Design the forward arm of an L-shaped link. One end bolts under a joint's hub; the other meets a corner bracket. Datum: the hub's axis, z = 0 on its face, x toward the corner.

The hub has a 14 mm spigot 2.5 mm high, six M4 screws on a 27 mm circle (30° and every 60°), put in from below, and a 3 mm dowel at x = 13.5. The bracket, 40 mm wide, lies against the underside. It has M5 threads at (114, 9) and (100, −9), and 4 mm pins at (114, −9) and (100, 9). The link's outer corner is at x = 142.

A swinging housing needs a clear cylinder of 30 mm radius, parallel to the hub's axis, at (74, 40). In hard stops the bar sees 80 N m, either twisting it along x or bending it edgewise. Used indoors; three a year.

A flat bar milled in two set-ups does the job: 6061-T6, 40 × 10 mm, as wide as the bracket, with a round end about the hub.

The housing's clear space cuts a scallop 10 mm deep into one edge and leaves a waist of 30 × 10 mm. Under 80 N m of twist that gives 80,000 / (0.267 × 30 × 10²) = 100 MPa of shear, against about 160 at yield. Edgewise it gives 80,000 / (10 × 30² / 6) = 53 MPa.

The pilot bore is 4 mm deep, clear of the spigot's end. All screw heads sink into counterbores: the M4 from below, the M5 from the hub's side. The pins' holes are 4.05 mm, so that a pair slides on despite small errors of pitch.

The part in build123d (millimetres):

```python
"""Reach bar."""

from math import cos, radians, sin
from build123d import *

REAR_REACH = 142  # hub's axis to the link's outer corner
LEAD_IN = 0.4
CLEAR = {2: 2.4, 3: 3.4, 4: 4.5, 5: 5.5}
SINK = {4: (8, 4.2), 5: (10, 5.2)}  # counterbores: across, deep
DOWEL, DOWEL_FIT = 4, 0.02  # m6 pins of the bracket; the hole for the hub's single pin is reamed this much over size
LOOSE = DOWEL + 0.05
PILOT = 14
OUT_CIRCLE, OUT_DOWEL = 27, 3
BAR_WIDE, BAR_THICK = 40, 10
CORNER_SCREWS = [(18, 9), (32, -9)]  # from the inner corner, across
CORNER_DOWELS = [(18, -9), (32, 9)]
SCALLOP_X, SCALLOP_R, SCALLOP_DEEP = 74, 30, 10  # in the forward bar, for the housing swung back
ADD, CUT = Mode.ADD, Mode.SUBTRACT
STAND = (Align.CENTER, Align.CENTER, Align.MIN)


def polar(r, angle):
    return r * cos(radians(angle)), r * sin(radians(angle))


def circle_of(count, across, first=0):
    return [polar(across / 2, first + k * 360 / count) for k in range(count)]


def rod(d, z0, z1, at=((0, 0),), plane=Plane.XY, mode=ADD):
    with Locations(*[plane.location * Pos(x, y, min(z0, z1)) for x, y in at]):
        Cylinder(d / 2, abs(z1 - z0), align=STAND, mode=mode)


def bore(d, z0, z1, at=((0, 0),), plane=Plane.XY):
    rod(d, z0, z1, at, plane, CUT)


def lead_in(d, z, way, at=((0, 0),), plane=Plane.XY):
    """Chamfers the mouth of a bore that opens at z toward way."""
    with Locations(*[plane.location * Pos(x, y, z - way * LEAD_IN) * Rot(X=90 - 90 * way) for x, y in at]):
        Cone(d / 2, d / 2 + LEAD_IN, LEAD_IN, align=STAND, mode=CUT)


def slab(sketch, z0, z1, plane=Plane.XY, mode=ADD):
    extrude(plane.offset(z0) * sketch, z1 - z0, dir=plane.z_dir, mode=mode)


def bar_outline(long, wide):
    """A bar with a round end about the origin."""
    with BuildSketch() as s:
        Circle(wide / 2)
        Rectangle(long, wide, align=(Align.MIN, Align.CENTER))
    return s.sketch


OUT_SCREWS = circle_of(6, OUT_CIRCLE, 30)
OUT_PIN = [(OUT_CIRCLE / 2, 0)]
BLIND = 4  # depth of the pilot holes in a link


def output_seat(plane=Plane.XY, thick=BAR_THICK):
    """The holes by which a link is piloted, clocked and bolted on an output hub that lies above the plane."""
    bore(PILOT, -BLIND, 0, plane=plane)
    lead_in(PILOT, 0, 1, plane=plane)
    bore(OUT_DOWEL + DOWEL_FIT, -thick, 0, OUT_PIN, plane)
    bore(CLEAR[4], -thick, 0, OUT_SCREWS, plane)
    bore(SINK[4][0], -thick, SINK[4][1] - BAR_THICK, OUT_SCREWS, plane)


def bar(long):
    """The bar with its holes for the hub, whose face is z = 0."""
    with BuildPart() as p:
        slab(bar_outline(long, BAR_WIDE), -BAR_THICK, 0)
        output_seat()
    return p.part


REACH_BAR_LONG = REAR_REACH
REACH_BAR_SCREWS, REACH_BAR_DOWELS = ([(REACH_BAR_LONG - BAR_THICK - u, v) for u, v in at] for at in (CORNER_SCREWS, CORNER_DOWELS))


def corner_holes(screws, dowels):
    bore(CLEAR[5], -BAR_THICK, 0, screws)
    bore(SINK[5][0], -SINK[5][1], 0, screws)
    bore(LOOSE, -BAR_THICK, 0, dowels)
    lead_in(LOOSE, -BAR_THICK, -1, dowels)


with BuildPart() as p:
    add(bar(REACH_BAR_LONG))
    corner_holes(REACH_BAR_SCREWS, REACH_BAR_DOWELS)
    bore(2 * SCALLOP_R, -BAR_THICK, 0, [(SCALLOP_X, BAR_WIDE / 2 - SCALLOP_DEEP + SCALLOP_R)])

result = p.part
```
